Four of these line up the halves of an injection mould as it closes. Heights are from the back face of the plate that holds them.

- The plate is 140 mm thick. The hole is 25 H6 from 80 mm up to the parting face, where its mouth opens to 28 mm. Below 80 mm it is 27 mm wide.
- At the back is a counterbore, 33 mm across and 6.06 mm deep. A flat block closes it and must not be held off by the pillar.
- The other half has 25 mm bushes for a g6 pillar, with 90 mm of free depth.
- Mould parts reaching 65 mm above the parting face must not meet before the pillars guide.
- Side pull: 2 kN, at worst on one pillar.
- Greased by hand each shift; half a million closings. It must be replaceable.
- 800 a year.

It needs a hard skin for sliding and a tough core for side pull. So it is turned from 16MnCr5, carburised 1 mm deep to 60 HRC, and ground between centres.

At 217 mm long it stands 77 mm proud. The last 8 mm taper at 10° to find the bush, so the full diameter reaches 69 mm, ahead of the 65 mm parts. With 2 kN there and the root 4.5 mm below the face, bending is 2,000 x 73.5 / 1,531 = 96 MPa.

The seat is ground to 25.01 mm for a light fit that can be pressed out again, and the running length to 24.985 mm. A 3 mm ground lead-in joins them. The 32 x 6 mm head stops it pulling through and stays 0.06 mm clear of the block. A groove under the head gives the grinding wheel room to run out. Two grooves, 0.6 mm deep, hold grease.

The model, in FreeCAD:

```python
"""Guide pillar."""

import FreeCAD as App
import Part
from FreeCAD import Vector
from math import radians, sqrt, tan

CORE_T = 140
PILLAR_D = 25
PILLAR_PROUD = 77
PILLAR_MOUTH = 28
SEAT_D = PILLAR_D + 0.01
GUIDE_D = PILLAR_D - 0.015
PILLAR_HEAD_D = 32
PILLAR_HEAD_H = 6
SEAT_LEAD = 3  # ground lead-in from the running diameter to the seat
TAPER_L, TAPER_ANGLE, TIP_R = 8, 10, 2
GROOVES, GROOVE_R, GROOVE_DEPTH = (20, 45), 1, 0.6  # grease grooves, above the plate
PILLAR_L = CORE_T + PILLAR_PROUD
SEAT_END = CORE_T - (PILLAR_MOUTH - PILLAR_D) / 2
TIP_D = GUIDE_D - 2 * TAPER_L * tan(radians(TAPER_ANGLE))
HEAD_CHAMFER = 0.5
CENTRE_D, CENTRE_MOUTH, CENTRE_ANGLE = 2.5, 5.3, 60
CENTRE_DEPTH, DRILL_POINT = 6, 118


def groove(d, z):
    """Three points on the arc of a round groove: for grease, or as wheel relief under a head."""
    half = sqrt(GROOVE_R**2 - (GROOVE_R - GROOVE_DEPTH)**2)
    return [Vector(d / 2, 0, z - half), Vector(d / 2 - GROOVE_DEPTH, 0, z), Vector(d / 2, 0, z + half)]


def centre_holes(length):
    """Outlines of the centre holes in the two ends of a half section, bottom and top."""
    cone = (CENTRE_MOUTH - CENTRE_D) / 2 / tan(radians(CENTRE_ANGLE / 2))
    point = CENTRE_D / 2 / tan(radians(DRILL_POINT / 2))
    hole = [(0, CENTRE_DEPTH), (CENTRE_D / 2, CENTRE_DEPTH - point), (CENTRE_D / 2, cone), (CENTRE_MOUTH / 2, 0)]
    bottom = [Vector(r, 0, z) for r, z in hole]
    top = [Vector(r, 0, length - z) for r, z in reversed(hole)]
    return bottom, top


def rims(shape, d):
    """The circular edges of diameter d."""
    return [e for e in shape.Edges if isinstance(e.Curve, Part.Circle) and abs(e.Curve.Radius - d / 2) < 1e-5]


bottom, top = centre_holes(PILLAR_L)
relief = groove(SEAT_D, PILLAR_HEAD_H + GROOVE_R)
lower, upper = [groove(GUIDE_D, CORE_T + height) for height in GROOVES]

section = Part.Wire([
    Part.makePolygon(bottom + [Vector(PILLAR_HEAD_D / 2, 0, 0), Vector(PILLAR_HEAD_D / 2, 0, PILLAR_HEAD_H),
                               Vector(SEAT_D / 2, 0, PILLAR_HEAD_H), relief[0]]),
    Part.Arc(*relief).toShape(),
    Part.makePolygon([relief[-1], Vector(SEAT_D / 2, 0, SEAT_END - SEAT_LEAD), Vector(GUIDE_D / 2, 0, SEAT_END),
                      lower[0]]),
    Part.Arc(*lower).toShape(),
    Part.makePolygon([lower[-1], upper[0]]),
    Part.Arc(*upper).toShape(),
    Part.makePolygon([upper[-1], Vector(GUIDE_D / 2, 0, PILLAR_L - TAPER_L), Vector(TIP_D / 2, 0, PILLAR_L)]
                     + top + [bottom[0]]),
])
pillar = Part.Face(section).revolve(Vector(0, 0, 0), Vector(0, 0, 1), 360)
pillar = pillar.makeFillet(TIP_R, rims(pillar, TIP_D))
pillar = pillar.makeChamfer(HEAD_CHAMFER, rims(pillar, PILLAR_HEAD_D))

result = pillar
Part.show(result)
```
